A pocket hardness tester is cocked by pushing its impact body up the barrel with a loose hand tool. Design that tool.

- It enters through a 5 mm hole in the tester's foot, then a 7 mm bore.
- The body's front is a flat face, 3.9 mm across, from which a 3 mm test ball stands out by 0.8 mm. The push must go into the face, not the ball.
- The body latches once the ball's tip is 24 mm above the underside of the foot, and can be pushed on to 24.4 mm.
- At that point at least 20 mm must remain outside for the fingers.
- Cocking force: an estimated 6 N.
- It hangs on the cord of the tester's hand strap, so it should be light and have no sharp edge at the cord's end.
- Use is dry, from -10 to 40 °C, with 1,200 tools needed a year.

The tool is a plain rod, 4 mm across, so it passes the 5 mm hole with 0.5 mm to spare on each side. At the end of the stroke, the pushing end is 24.4 + 0.8 = 25.2 mm inside. A length of 50 mm leaves about 25 mm to hold.

A flat end would press on the ball. I turn a 90 degree hollow into it, 3 mm wide and 1.5 mm deep. A 3 mm ball could sink 0.88 mm into that cone before touching, and it stands out only 0.8 mm, so on a centred rod the rim reaches the body's face first. Off centre, the cone slides over the ball and centres the rod. There 6 N spreads over about 5 mm², or 1.2 MPa.

Such a load asks little of the material. Aluminium 6061 keeps the rod to 0.63 cm³ × 2.7 = 1.7 g on the strap. A 2 mm cross hole, 3 mm from the other end, takes the cord. That end is chamfered and the rod is tumbled to remove burrs.

CAD program (build123d, mm):

```python
"""Loading rod. Pushed up the nose by hand, it cocks the tester; its cup takes the ball, and its eye the cord of the hand strap."""

from build123d import *

BREAK = 0.3  # usual edge break
LOADER_D, LOADER_L, LOADER_CUP, LOADER_EYE, LOADER_EYE_Z = 4, 50, 3, 2, 3


def section(*corners):
    """The half section of a round piece, from corners (diameter, z)."""
    with BuildSketch(Plane.XZ) as face:
        Polygon(*[(d / 2, z) for d, z in corners], align=None)
    return face.sketch


def rims(piece, *circles):
    """The round edges at (diameter, z)."""
    edges = piece.edges().filter_by(GeomType.CIRCLE)
    return [e for e in edges for d, z in circles if abs(2 * e.radius - d) + abs(e.arc_center.Z - z) < 0.001]


with BuildPart() as rod:
    revolve(section((0, 0), (LOADER_D, 0), (LOADER_D, LOADER_L), (LOADER_CUP, LOADER_L), (0, LOADER_L - LOADER_CUP / 2)), Axis.Z)
    chamfer(rims(rod, (LOADER_D, 0)), BREAK)
    with Locations(Plane((0, 0, LOADER_EYE_Z), z_dir=(0, 1, 0))):
        Hole(LOADER_EYE / 2)

result = rod.part
```
